Unused card slots at the back of a computer have to be closed, yet let warm air out. Each cover hangs where a PCI card's bracket would. Take the front edge of the shelf, inside the case, as datum: the shelf is level and runs back from it, with a 6-32 thread 9.2 mm to the side of the slot's centre and 5.1 mm back.

Below, the cover lies inside a steel frame with a window 13 mm wide, from 6 to 104 mm down. Its foot enters a slot 11 x 1.6 mm in a plate whose top is 116.4 mm below the shelf; the case floor is 126.4 mm down. Slots repeat every 20.32 mm. There are 15 per chassis, so 45,000 a year, and users take them out with one screwdriver.

45,000 a year is work for a progressive die, in 0.8 mm galvanised steel that needs no paint. The face is 18.4 mm wide, which leaves 1.9 mm between neighbours, and 120 mm long. Its foot narrows to 10.2 mm and reaches 3.6 mm below the plate's top, so the plate holds the bottom and one screw holds the top.

The top bends back over the shelf. Its screw slot is open at the side, like a PCI bracket's, but the screw goes in from above: to take it from the edge, the cover would have to shift 5 mm sideways, and its neighbours leave less than 2 mm.

Twelve 5 mm square holes at 7 mm pitch give 300 mm2 of exhaust, all within the frame's window. They would leave a thin face limp, so they sit in a raised rib, 88 x 7 mm on top and 0.8 mm high. The rib rises into the case, which keeps the outer face flat against the frame.

The part in FreeCAD (millimetres):

```python
"""Slot blank. A PCI bracket, about the edge of the shelf that it hangs on."""

import FreeCAD as App
import Part
from FreeCAD import Vector

BLANK_T = 0.8
BLANK_W, BLANK_L, BLANK_RIB, RIB_Z = 18.4, 120, (88, 7, 3, 0.8), -57
BLANK_VENT, BLANK_VENT_ZS = 5, [RIB_Z + 7 * (i - 5.5) for i in range(12)]


def emboss(y, l, w, r, h):
    """A rib's solid, rising towards -y from the level y: a flat top l x w, corners r and walls at 45 degrees."""
    # A straight foot of height h, on the +y side of the level, carries the chamfer
    rib = Part.makeBox(
        w + 2 * h, 2 * h, l + 2 * h, Vector(-w / 2 - h, y - h, RIB_Z - l / 2 - h)
    )
    rib = rib.makeFillet(r + h, [e for e in rib.Edges if e.BoundBox.YLength > h])
    top = [e for e in rib.Edges if e.CenterOfMass.y < y - h + 0.01]
    return rib.makeChamfer(h, top)


half, screw = BLANK_W / 2, (9.2, 5.1)

# The folded strip, with an inner bend radius equal to its thickness
x = -6.5
bend = Vector(x, BLANK_T, -BLANK_T)
diagonal = Vector(0, -1, 1).normalize()
outer = Part.Arc(
    Vector(x, BLANK_T, BLANK_T),
    bend + diagonal * (2 * BLANK_T),
    Vector(x, -BLANK_T, -BLANK_T),
)
wall = Part.makePolygon(
    [
        Vector(x, -BLANK_T, -BLANK_T),
        Vector(x, -BLANK_T, -6),
        Vector(x, 0, -6),
        Vector(x, 0, -BLANK_T),
    ]
)
inner = Part.Arc(
    Vector(x, 0, -BLANK_T), bend + diagonal * BLANK_T, Vector(x, BLANK_T, 0)
)
flange = Part.makePolygon(
    [
        Vector(x, BLANK_T, 0),
        Vector(x, 10.6, 0),
        Vector(x, 10.6, BLANK_T),
        Vector(x, BLANK_T, BLANK_T),
    ]
)
profile = Part.Wire([outer.toShape(), wall, inner.toShape(), flange])
blank = Part.Face(profile).extrude(Vector(half + 6.5, 0, 0))

side = [(5.1, -BLANK_L), (5.1, 7.3 - BLANK_L), (half, 11.4 - BLANK_L), (half, -4)]
outline = side + [(-x, z) for x, z in reversed(side)]
plate = Part.Face(
    Part.makePolygon([Vector(x, 0, z) for x, z in outline + outline[:1]])
).extrude(Vector(0, -BLANK_T, 0))
tab = Part.makeBox(
    12.4 - half, 10.6 - BLANK_T, BLANK_T, Vector(half, BLANK_T, 0)
)
blank = blank.multiFuse([plate, tab]).removeSplitter()

# The slot is open at the tab's end
screw_slot = Part.makeCylinder(4.4 / 2, BLANK_T, Vector(*screw, 0)).fuse(
    Part.makeBox(6, 4.4, BLANK_T, Vector(screw[0], screw[1] - 4.4 / 2, 0))
)
blank = blank.cut(screw_slot)

blank = blank.fuse(emboss(-BLANK_T, *BLANK_RIB)).removeSplitter()
blank = blank.cut(emboss(0, *BLANK_RIB))

vents = [
    Part.makeBox(
        BLANK_VENT, 3, BLANK_VENT, Vector(-BLANK_VENT / 2, -3, z - BLANK_VENT / 2)
    )
    for z in BLANK_VENT_ZS
]
blank = blank.cut(vents)  # exhaust

result = blank.removeSplitter()
Part.show(result)
```
